- Holds one end of the small motor that closes a microplate gripper. Both ends need one: 400 a year for 200 machines.
- Origin: the motor's axis at its end face; x outward along the axis, y sideways, z up, in mm.
- Motor: 20 x 20 body, pilot 15 in diameter and 1.5 high, M2 threads at y ±8, z 8, 4 deep. A 4 mm lead screw comes out along the axis.
- Gripper frame: its top is at z -8. M2 screws come up through it at x 2.8, y ±8.5, and end at z -4.
- A finger's nut, with a 10 mm collar, runs along the lead screw. Open, the collar is at x 11; closing without a plate, it must be stopped after 6 mm. The motor then pushes with about 18 N.
- The head's cover leaves room up to z 10.5.
- Dry, inside the cover.

The nut has to stop at x 5, so a 5 mm thick block between motor and nut can be both mount and end stop. It is milled from 6061-T6 and left bare, as it stays dry.

A recess of 15.05 mm, 1.6 mm deep, takes the motor's pilot and centres it. The 5.5 mm bore behind it clears the lead screw and still leaves a ring for the nut's 10 mm collar to land on.

Two M2 x 8 screws pass through the 5 mm and enter the motor by 3 mm.

The threads for the frame's screws run up inside the wall, just behind the depth of the pilot recess, with 1.2 mm left on the outer side. They give 4 mm of grip.

The block is 22 mm wide and 18 mm high, which leaves 0.5 mm under the cover. It is the same on both sides of the axis, so one part, turned round, fits either end.

The model, in CadQuery:

```python
"""Grip mount, drawn where it sits in the machine: the brief's origin is at (14, -175, 99) here, with the axes the same way."""

import cadquery as cq

GRIP_PILOT = (15, 1.5)
GRIP_Y, GRIP_Z, MOUNT_X = -175, 99, (14, 19)
WING_Z = 87
HEAD_FLOOR = 91
CLEARANCE = 2.4  # M2

thickness = MOUNT_X[1] - MOUNT_X[0]
motor_face = cq.Workplane("YZ", origin=(MOUNT_X[0], GRIP_Y, GRIP_Z))

pilot = motor_face.circle((GRIP_PILOT[0] + 0.05) / 2).extrude(GRIP_PILOT[1] + 0.1)  # NEMA 8 pilot
bore = motor_face.circle(5.5 / 2).extrude(thickness)
motor_screws = motor_face.pushPoints([(-8, 8), (8, 8)]).circle(CLEARANCE / 2).extrude(thickness)
mount_screws = (
    cq.Workplane("XY", origin=(MOUNT_X[0] + 2.8, GRIP_Y, WING_Z))
    .pushPoints([(0, -8.5), (0, 8.5)])
    .circle(2 / 2)
    .extrude(8 + 1.5)
)

result = (
    cq.Workplane("XY", origin=(MOUNT_X[0], GRIP_Y, HEAD_FLOOR))
    .box(thickness, 22, GRIP_Z + 10 - HEAD_FLOOR, centered=(False, True, False))
    .cut(pilot)
    .cut(bore)
    .cut(motor_screws)
    .cut(mount_screws)
)
```
